- This panel closes the box at the rear of a robot's foot and carries all its plugs.
- Datum: the middle of the box's lower edge; y across, z up.
- Box face 122 mm high, 220 wide at the bottom and 215 at the top; opening y = ±94, z = 14 to 108; M4 threads at y = −99, 0, 99 and z = 7, 115.
- Power socket centred at (−70, 61), where the wall has room for its screws: body 35 × 82, M4 screws 32 × 103 apart.
- Signal socket: body 35 × 60, screws 32 × 83 apart. Both flanges are 43 wide.
- Round user socket: 22 mm body, flange 27 × 40, two M3 32 apart.
- Air union: M20 thread, 22 mm hexagon.
- A 50 × 76 mm battery board must come out with the panel in place. Its lid is 60 × 98, with two M4 88 apart.
- Plugs are pushed in with up to 150 N. IP54.
- Yearly need: 1,500.

Everything here is a hole in a flat face, so the panel is laser cut from DC01, tapped in a jig and powder coated.

The sockets screw on from outside, and nuts behind them would be out of reach once the panel is on. They go into threads in the sheet instead. At 4 mm an M4 gets 5.7 turns, which sets the thickness.

The openings share the width in order: power, signal at y = −18, then user socket and air union one above the other at y = 22, then the battery opening at y = 67. This leaves 17 mm of steel between the two large sockets and 8 mm beside the battery opening, the narrowest web between two openings. The battery opening is 52 × 78 mm, 1 mm larger all round than the board.

The outline is 214 × 120 mm, just inside the box's edge, so an uneven casting doesn't leave the panel standing proud.

The model, in build123d:

```python
"""Connector panel, drawn flat: X is the brief's y and Y its z. The outer face is at Z = 0, and Z runs toward the box."""

import math
from collections import namedtuple
from itertools import accumulate
from build123d import *

CENTRE = (0, 0)
Thread = namedtuple("Thread", "pitch core clear head key")
METRIC = {3: Thread(0.5, 2.5, 3.4, 5.5, 2.5), 4: Thread(0.7, 3.3, 4.5, 7, 3), 5: Thread(0.8, 4.2, 5.5, 8.5, 4),
          6: Thread(1, 5, 6.6, 10, 5), 8: Thread(1.25, 6.8, 9, 13, 6), 10: Thread(1.5, 8.5, 11, 16, 8),
          16: Thread(2, 14, 18, 24, 14), 24: Thread(1, 23, 26, 36, 19), 32: Thread(1.5, 30.5, 33, 40, 36)}  # M24 and M32 have the fine pitch
PAD_CORNER = 10


def polar(r, angle, at=CENTRE):
    return at[0] + r * math.cos(math.radians(angle)), at[1] + r * math.sin(math.radians(angle))


def swung(angle, u, v, at=CENTRE):
    return polar(v, angle + 90, polar(u, angle, at))


def ring(count, circle, start=0, at=CENTRE):
    return [polar(circle / 2, start + 360 * k / count, at) for k in range(count)]


def grid(xs, ys):
    return [(x, y) for x in xs for y in ys]


Motor = namedtuple("Motor", "square circle screw flange pilot shaft reach stator brake encoder grams")
MOTORS = {"Swivel": Motor(100, 115, 6, 10, 95, 19, 38, 95, 35, 28, 5200),
          "Shoulder": Motor(130, 145, 8, 12, 110, 22, 34, 76, 26, 20, 7000),
          "Elbow": Motor(80, 90, 6, 8, 70, 16, 30, 90, 35, 26, 2900),
          "Roll": Motor(60, 70, 4, 6, 50, 11, 22, 66, 32, 24, 1400),
          "Wrist": Motor(40, 46, 4, 5, 30, 8, 19, 56, 26, 18, 750)}
CLAMP_SIZE = (52, 20, 44)
CLAMP_RISE = 24
CLAMP_SCREWS = 40
CONDUIT_D = 27


def motor_holes(name, at=CENTRE, turn=0):
    return ring(4, MOTORS[name].circle, 45 + turn, at)


def clamp_holes(at, heading):
    return ring(2, CLAMP_SCREWS, heading + 90, at)


PLATE_SIZE = (450, 560)
PLATE_AT = (-25, 4)
PLATE_T = 30
BOX_HALF = 108
BOX_TOP = 122
PANEL_T, PANEL_SCREWS = 4, grid((-99, 0, 99), (7, BOX_TOP - 7))
USER_AT, AIR_AT, LID_AT = (22, 34), (22, 72), (67, 61)
SOCKETS = {"Power": ((-70, 61), 82, 103), "Signal": ((-18, 61), 60, 83)}  # housings 16B and 10B: place, cut-out, screws
SOCKET_CUT, SOCKET_SCREWS, USER_CUT, USER_SCREWS, AIR_CUT = 35, 32, 22, 32, 20
LID_SIZE, LID_CUT, LID_T, LID_SCREWS = (60, 96), (52, 78), 2, ring(2, 88, 90, LID_AT)
BOARD_HOLES = grid((-20, 20), (-34, 34))
BASE_CLAMP, TONGUE_T, TONGUE_SCREWS = (-105, 0), 5, grid((-214,), (-18, 18))  # a cable clamp in the box, which comes out through the box's opening once this panel is off
DOG_T = 25
DOG_HALF = 10
DOG_TIP = 125
DOG_ROOT = 172
DOG_BAR = 80
DOG_TOP = 196


def socket_holes(name, at=CENTRE):
    return [place for end in ring(2, SOCKETS[name][2], 90, at) for place in ring(2, SOCKET_SCREWS, 0, end)]


DISC_TOP = 169
COVER_POST = 65
COVER_T = 3
HARNESS_T = 5
COVER_LOW = 176
COVER_TOP = DISC_TOP - 1 + COVER_POST + COVER_T
COVER_CLAMP, COVER_CLAMP_HEADING = (64, 258), 65
ROLL_MODULE = 1.5
ROLL_TEETH = (40, 60)
ROLL_ANGLE = 198
ROLL_MOTOR = polar(ROLL_MODULE * sum(ROLL_TEETH) / 2, ROLL_ANGLE)
REAR_SCREWS, SLEEVE_SCREWS = [(-108, 27), (-108, -76), (30, -76), (-52, 27), (33, 33.5)], ring(3, 68, 0)
PORT_AT = (90, -60)
PORT_SIZE = (84, 78)
PORT_SCREWS = grid((PORT_AT[0] - 36, PORT_AT[0] + 36), (PORT_AT[1] - 33, PORT_AT[1] + 33))
PORT_USER, PORT_AIR, PORT_GROMMET = (81, -47), (105, -72), (74, -77)
MOTOR_PLATE, MOTOR_PLATE_T, MOTOR_PLATE_SCREWS = (78, 40), 4, 64
WRIST_HALF = 56
WRIST_CORNER = 14
CHEEK_R = 29
TURN_MODULE = 1
TURN_TEETH = (34, 31, 26)
GEAR_COVER = 51
HYPOID_OFFSET = 33
IDLER_REACH, PINION_REACH = accumulate(TURN_MODULE * (a + b) / 2 for a, b in zip(TURN_TEETH, TURN_TEETH[1:]))
TRAIN = -math.degrees(math.asin(HYPOID_OFFSET / PINION_REACH))
GEAR_COVER_OUTLINE = [(*swung(TRAIN, u, v), r) for u, v, r in ((-CHEEK_R, 32, 27), (-CHEEK_R, -32, 27), (79, -17.5, 19), (79, 17.5, 19))]
TRUNNION_PILOT = 40
CAP_T = 10
UNION_SCREWS = grid((-8, 8), (42,))
JAW_LINE = 214
TOP_PLATE, TOP_PLATE_T = (152, 252, 64), 8
CYLINDER_SQUARE = 58
ROD_PLATE_T = 10
WAYS = {"+X": (1, 0, 0), "-X": (-1, 0, 0), "+Y": (0, 1, 0), "-Y": (0, -1, 0), "+Z": (0, 0, 1), "-Z": (0, 0, -1)}
CUT = Mode.SUBTRACT


def point(side, at, level):
    return (*at[:"XYZ".index(side[1])], level, *at["XYZ".index(side[1]):])


def facing(side, level=0, at=CENTRE):
    """The plane at that level whose normal points to that side."""
    return Plane(point(side, at, level), (0, 1, 0) if side[1] == "X" else (1, 0, 0), WAYS[side])


def spot(side, level=0, at=CENTRE, turn=0):
    return facing(side, level, at).location * Rot(0, 0, turn)


def outline(corners, grow=0):
    """A face through corners (u, v, radius), grown all round by so much."""
    ps = [Vector(u, v) for u, v, _ in corners]
    hand = math.copysign(1, sum(a.cross(b).Z for a, b in zip(ps, ps[1:] + ps[:1])))
    arcs = []
    for before, here, after, (_, _, r) in zip(ps[-1:] + ps, ps, ps[1:] + ps[:1], corners):
        a, b = (before - here).normalized(), (after - here).normalized()
        half, inward = math.radians(a.get_angle(b)) / 2, (a + b).normalized()
        convex = math.copysign(1, b.cross(a).Z) * hand
        corner, r = here - inward * (convex * grow / math.sin(half)), max(r + convex * grow, 1)
        arcs.append((corner + a * (r / math.tan(half)), corner + inward * (r / math.sin(half) - r), corner + b * (r / math.tan(half))))
    edges = [e for arc, then in zip(arcs, arcs[1:] + arcs[:1]) for e in (Edge.make_three_point_arc(*arc), Edge.make_line(arc[2], then[0]))]
    return Face(Wire(edges))


def oblong(at, size, r, turn=0):
    corners = [Vector(i * size[0] / 2, j * size[1] / 2).rotate(Axis.Z, turn) for i, j in ((-1, -1), (1, -1), (1, 1), (-1, 1))]
    return [(at[0] + c.X, at[1] + c.Y, r) for c in corners]


def turned(profile, axis="Z", at=CENTRE):
    """A solid of revolution through (radius, level) or (radius, level, edge radius), about an axis parallel to X, Y or Z."""
    face = Face(Wire.make_polygon([(p[0], 0, p[1]) for p in profile]))
    for r, level, edge in (p for p in profile if len(p) > 2):
        face = face.fillet_2d(edge, [face.vertices().sort_by_distance((r, 0, level))[0]])
    return Solid.revolve(face, 360, Axis.Z).moved(spot("+" + axis, 0, at))


def rod(d, start, end, axis="Z", at=CENTRE, bore=0):
    return turned([(bore / 2, start), (d / 2, start), (d / 2, end), (bore / 2, end)], axis, at)


def pierce(places, d, start, end, axis="Z"):
    add([rod(d, start, end, axis, at) for at in places], mode=CUT)


FLANGE_SHOULDER = 80
Sheet = namedtuple("Sheet", "corners t windows holes taps", defaults=[(), {}, {}])
SIDE_PLATE_SCREWS = [(-70, 190), (-70, 218), (-4, 222)]
SEAL_T, GROMMET_HOLE, UNION_HOLE = 5, 18, 33


def relief(m):
    """How far from a motor's middle the hollows for its flange screws begin."""
    return m.circle / math.sqrt(8) - METRIC[m.screw].head / 2 - m.square / 50


def motor_window(m):
    near, half = relief(m), m.square / 2
    return [(*swung(90 * k, u, v), r) for k in range(4) for u, v, r in ((half, near, 1), (near, near, METRIC[m.screw].head / 2), (near, half, 1))]


SHEETS = {
    "Mounting plate": Sheet(oblong(PLATE_AT, PLATE_SIZE, 6), PLATE_T),
    "Connector panel": Sheet(oblong((0, BOX_TOP / 2), (2 * BOX_HALF - 2, BOX_TOP - 2), 4), PANEL_T,
                             [*(oblong(at, (SOCKET_CUT, cut), 2) for at, cut, _ in SOCKETS.values()), oblong(LID_AT, LID_CUT, 2)],
                             {4.5: PANEL_SCREWS, USER_CUT: [USER_AT], AIR_CUT + 0.5: [AIR_AT]},
                             {4: LID_SCREWS + [place for name, (at, _, _) in SOCKETS.items() for place in socket_holes(name, at)],
                              3: ring(2, USER_SCREWS, 90, USER_AT)}),
    "Clamp tongue": Sheet(oblong((-158, 0), (136, 56), 8), TONGUE_T, (), {5.5: TONGUE_SCREWS}, {5: clamp_holes(BASE_CLAMP, 0)}),
    "Battery lid": Sheet(oblong(LID_AT, (LID_SIZE[0], LID_SIZE[1] + 2), 4), LID_T, (),
                         {4.5: LID_SCREWS, 4.2: [(LID_AT[0] + u, LID_AT[1] + v) for u, v in BOARD_HOLES]}),
    "Harness plate": Sheet([(-86, COVER_LOW, 4), (100, COVER_LOW, 6), (122, 200, 8), (112, 256, 12), (52, 294, 14), (0, COVER_TOP, 20),
                            (-86, COVER_TOP, 4)], HARNESS_T, (), {5.5: SIDE_PLATE_SCREWS}, {5: clamp_holes(COVER_CLAMP, COVER_CLAMP_HEADING)}),
    "Rear plate": Sheet([(-118, -83, 8), (44, -83, 8), (54, 51, 46), (-26, 51, 30), (-46, 34, 10), (-118, 34, 6)],
                        PANEL_T, [oblong(ROLL_MOTOR, (MOTORS["Roll"].square + 2,) * 2, 3)],
                        {4.5: REAR_SCREWS, 56: [CENTRE]}, {4: SLEEVE_SCREWS}),
    "Port plate": Sheet(oblong(PORT_AT, PORT_SIZE, 6), PANEL_T, (),
                        {4.5: PORT_SCREWS, USER_CUT: [PORT_USER], AIR_CUT + 0.5: [PORT_AIR], GROMMET_HOLE: [PORT_GROMMET]},
                        {3: ring(2, USER_SCREWS, 0, PORT_USER)}),
    "Union bracket": Sheet([(-21, -21, 20), (21, -21, 20), (21, 8, 20), (14, 49, 6), (-14, 49, 6), (-21, 8, 20)], PANEL_T, (),
                           {4.5: UNION_SCREWS, UNION_HOLE: [CENTRE]}),
    "Rod plate": Sheet(oblong((JAW_LINE, 0), (CYLINDER_SQUARE - 1,) * 2, PAD_CORNER), ROD_PLATE_T),
    "Stop dog": Sheet([(way * u, v, r) for way in (1, -1) for u, v, r in ((DOG_HALF, DOG_TIP, 2), (DOG_HALF, DOG_ROOT, 6), (DOG_BAR / 2, DOG_ROOT, 2),
                                                                         (DOG_BAR / 2, DOG_TOP, PAD_CORNER))[::way]], DOG_T),
    "Gear cover": Sheet(GEAR_COVER_OUTLINE, WRIST_HALF - GEAR_COVER, (), {TRUNNION_PILOT + 0.6: [CENTRE]}),
    "Bearing cap": Sheet(oblong(CENTRE, (2 * WRIST_HALF,) * 2, WRIST_CORNER), CAP_T, (), {FLANGE_SHOULDER + 2: [CENTRE]}),
    "Motor collar": Sheet(oblong(CENTRE, (74, 74), 8), SEAL_T, [motor_window(MOTORS["Roll"])]),
    "Mouth seal": Sheet(oblong((0, CLAMP_SIZE[2] / 2), CLAMP_SIZE[::2], 2), SEAL_T, (), {CONDUIT_D: [(0, CLAMP_RISE)]}),
    "Motor plate": Sheet(oblong(CENTRE, MOTOR_PLATE, 9), MOTOR_PLATE_T, [oblong(at, (7.5, 4.5), 2.2) for at in ring(2, MOTOR_PLATE_SCREWS)],
                         {MOTORS["Wrist"].pilot + 0.3: [CENTRE]}, {4: motor_holes("Wrist")[::2]})}


def blank(name):
    sheet = SHEETS[name]
    with BuildSketch() as flat:
        add(outline(sheet.corners))
        for window in sheet.windows:
            add(outline(window), mode=CUT)
        for d, places in sheet.holes.items():
            with Locations(places):
                Circle(d / 2, mode=CUT)
    return flat.sketch


SHEETS["Jaw plate"] = Sheet(oblong((sum(TOP_PLATE[:2]) / 2, 0), (TOP_PLATE[1] - TOP_PLATE[0], TOP_PLATE[2]), 3), TOP_PLATE_T)
name = "Connector panel"

with BuildPart() as piece:
    extrude(blank(name), SHEETS[name].t, dir=(0, 0, 1))
    for size, places in SHEETS[name].taps.items():
        pierce(places, size, 0, SHEETS[name].t)

result = piece.part
```
